Seven cables, one of 8 mm, four of 5 mm and two of 3 mm, rise through the steel inner ring of a steering bearing and twist by 120° each way; this part lines the ring's bore so that they don't chafe on its edges. With the ring's top face as datum, the bore is 50 mm across and 26 mm deep, and below it a 60 mm opening goes on to 35 mm depth. The vehicle's mounting face lies 5 mm above the datum, only cables may pass it, and recesses for screws begin at 37.5 mm from the axis. It should go in from above without tools and be freed from below, in dust and some grease. We need 600 a year.

Cables rub here for years, so I want a slippery plastic that also springs: acetal. At 600 a year it is turned from tube, which saves a mould.

A flange 68 mm across and 4 mm high rests on the ring, clear of the screws' recesses and 1 mm below the vehicle's mounting face. The throat is 40 mm wide, and its upper and lower edges are rounded to 3 mm where the cables bend over them.

Below the throat the wall thins to 1.6 mm, and six slots, 2 mm wide and 23 mm long, part it into fingers. A barb of 51.4 mm catches under the ring's lower edge with 0.2 mm of play. Each finger bends in by 0.7 mm to pass the bore, about 1.6% strain counting its curved section, which acetal bears. Slots of 6 mm would ease that to about 1.2%, but they would let the 3 mm and 5 mm cables in, where they can chafe on the ring's bare lower edge; 2 mm keeps out even the thinnest. The fingers reach 5 mm below the ring, so they can be pressed in from below to free the collar. Its flange can't pass the bore, so it then comes out upward, and the bearing must first be off the vehicle.

CAD program (build123d, mm):

```python
"""Cable collar."""

from build123d import *

INNER_TOP = 11
INNER_LOW = -12
INNER_BORE = 50
INNER_PILOT_L = 3
COLLAR_SHANK, COLLAR_BARB, COLLAR_LOW, COLLAR_FINGER = INNER_BORE - 0.2, INNER_BORE + 1.4, -31, 1.6  # it snaps under the ring, and is freed from below
COLLAR_CATCH = INNER_LOW - INNER_PILOT_L - INNER_TOP - 0.2
COLLAR_SLOTS, COLLAR_SLOT_W, COLLAR_SLOT_L = 6, 2, 23  # too narrow for the thinnest cable, of 3 mm
COLLAR_SECTION = [(COLLAR_SHANK - 2 * COLLAR_FINGER, COLLAR_LOW, -0.6), (INNER_BORE - 1, COLLAR_LOW), (COLLAR_BARB, COLLAR_CATCH - 0.8), (COLLAR_BARB, COLLAR_CATCH),
                  (COLLAR_SHANK, COLLAR_CATCH), (COLLAR_SHANK, 0), (68, 0), (68, 4, -2.5), (40, 4, -3), (40, -3, -3), (COLLAR_SHANK - 2 * COLLAR_FINGER, -7)]
UP = (Align.CENTER, Align.CENTER, Align.MIN)


def outline(points):
    """A closed sketch through (x, y) corners; a third number is a chamfer there, or a radius if negative."""
    with BuildSketch() as sketch:
        with BuildLine():
            Polyline(*[p[:2] for p in points], close=True)
        make_face()
        for x, y, size in (p for p in points if len(p) > 2):
            corner = sketch.vertices().sort_by_distance((x, y, 0))[0]
            chamfer(corner, size) if size > 0 else fillet(corner, -size)
    return sketch.sketch


def half(section):
    """Half the section of a round piece, with the radius along x."""
    return outline([(d / 2, *rest) for d, *rest in section])


def upright(section):
    """The half section stood up beside the z axis, ready to revolve."""
    return Plane.XZ * (half(section) if isinstance(section, list) else section)


with BuildPart() as collar:
    revolve(upright(COLLAR_SECTION), Axis.Z)
    with Locations((0, 0, COLLAR_LOW)):
        with PolarLocations(INNER_BORE / 2, COLLAR_SLOTS):
            Box(INNER_BORE / 4, COLLAR_SLOT_W, COLLAR_SLOT_L, align=UP, mode=Mode.SUBTRACT)

result = collar.part
```
